A robot joint's crossed-roller bearing comes with a plain hardened outer ring: no holes. Design the ring round it that ties bearing, gear and arm link together. Four per robot, 800 a year.

z = 0 is the seam to the next link, minus is inward. Angles count anticlockwise, seen from the next link.
- Bearing ring: Ø47, from z = -4.3 down, with a Ø49.2 flange 1 mm thick at its inner end, z = -10 to -9. A 47 mm shaft seal sits above it, up to z = -1.3.
- Gear: its fixed ring bears on you at z = -11 and has a Ø49.38 spigot 1 mm high to be centred. Six M2.5 screws on a 54 mm circle, every 60° from 30°, clamp it, and two 3 mm spring pins on the same circle, at -15° and -165°, carry its torque.
- Link: bore Ø60 H7, widened to Ø63.4 down to z = -2.5. Its six M2.5 screws, every 60° from 0°, and two 4 mm dowels, at 15° and 165°, come in radially at z = -5.5.

The turning flange's rim starts at z = +0.5, and its Ø41 hub reaches through you to z = -4. Peak torque is 56 N m.

Bearing, gear and link must share one axis, so rim, recess and bearing seat are turned in one chucking, from 6061 tube. Axial holes follow on the mill, radial ones in a bushed jig.

The ring runs from z = -11 to -1. Its Ø59.96 rim slides into the link until a Ø63 collar, 1.5 mm thick, stops on the link's shoulder. That sets the depth without measuring.

A Ø49.4 recess, 2 mm deep, takes the bearing's flange and the gear's spigot one above the other, and centres the gear. Flange and spigot, 1 mm each, only just fill it while the gear also bears on the ring's end, so the screws can't be relied on to clamp the bearing: a recess 0.02 mm too deep leaves it that much play. Retaining compound in the Ø47 seat holds it instead.

The wall is 6.5 mm. It holds the six axial screws with their counterbores, and gives the radial M2.5 threads and dowels their length. At 56 N m each dowel carries 56 / (2 x 0.030) = 933 N. Over 4 x 5.9 mm that presses on the aluminium with 40 MPa. The spring pins take 1,040 N each, against 3,100 N in shear.

The part in FreeCAD (millimetres):

```python
"""Bearing housing 60."""

import FreeCAD as App
import Part
from FreeCAD import Vector
from math import cos, radians, sin

CLEARANCE = {2.5: 2.9}
Z = Vector(0, 0, 1)
BAND_AT = 5.5
SLIP = 0.04
KEY_D = 4
SPLINE_PIN = (3, 8)
COLLAR_WIDE = 1.5
COLLAR_END = -2.5
HOUSING_WALL = 6.5
RACE_FLANGE = 1
SPLINE_SPIGOT = 1

# One size of joint module. z = 0 is the seam between its two links, and the output looks along +z.
d = 60  # reducer and seat
ring_end = 11  # lengths: output bearing, strain-wave set
gear_long = 13
count = 6  # screws in each ring
side_screw = (2.5, 8)

z_gear = -ring_end
z_housing = z_gear - gear_long
side_angles = [360 * k / count for k in range(count)]
face_angles = [a + 180 / count for a in side_angles]
key_angles = (90 / count, 180 - 90 / count)  # not opposite, so a link goes on one way only
long_screw = 5 * round((2 - z_housing) / 5)


def hole(at, along, d, depth):
    """A cutter for a plain through hole, half a millimetre longer at each end."""
    return Part.makeCylinder(d / 2, depth + 1, at - along * 0.5, along)


def polar(r, angle, z=0):
    return Vector(r * cos(radians(angle)), r * sin(radians(angle)), z)


def reducer_holes():
    """The long screws that clamp bearing housing and circular spline to the motor's housing, behind the gear."""
    sunk_by = max(-z_housing + 5 - long_screw - 1, 3)
    cutters = []
    for a in face_angles:
        at = polar(d / 2 - 3, a, -1)
        cutters.append(hole(at, -Z, CLEARANCE[2.5], ring_end - 1))
        cutters.append(Part.makeCylinder(4.9 / 2, sunk_by + 0.5, at + Z * 0.5, -Z))
    return cutters


def spline_pins():
    """Two spring pins take the gear's reaction from the circular spline to the bearing housing, 3.1 kN each in shear.
    The pilot alone centres the spline: the pins give way by what the holes of the two pieces are out of line."""
    return [hole(polar(d / 2 - 3, -a, -1), -Z, SPLINE_PIN[0], ring_end - 1) for a in key_angles]


def key_seats(z):
    return [hole(polar(d / 2, a, z), polar(-1, a), KEY_D, HOUSING_WALL) for a in key_angles]


def side_threads(z):
    """Threads are plain at the major diameter."""
    return [hole(polar(d / 2, a, z), polar(-1, a), side_screw[0], HOUSING_WALL) for a in side_angles]


def bearing_housing_profile():
    """It takes the link's screws and dowels, so the bearing's outer ring has no holes. Its collar stops in the link's mouth, and its recess centres the circular spline."""
    seat, pilot, rim, collar = d / 2 - HOUSING_WALL, d / 2 - 5.3, (d - SLIP) / 2, d / 2 + COLLAR_WIDE
    floor = z_gear + SPLINE_SPIGOT + RACE_FLANGE
    return [
        (seat, -1 - 0.3),
        (seat + 0.3, -1),
        (collar, -1),
        (collar, COLLAR_END),
        (rim, COLLAR_END),
        (rim, z_gear + 0.4),
        (rim - 0.4, z_gear),
        (pilot, z_gear),
        (pilot, floor),
        (seat, floor),
    ]


def bearing_housing_holes():
    return reducer_holes() + spline_pins() + key_seats(-BAND_AT) + side_threads(-BAND_AT)


points = [Vector(r, 0, z) for r, z in bearing_housing_profile()]
section = Part.Face(Part.makePolygon(points + points[:1]))
housing = section.revolve(Vector(0, 0, 0), Z, 360)

result = housing.cut(bearing_housing_holes())
Part.show(result)
```
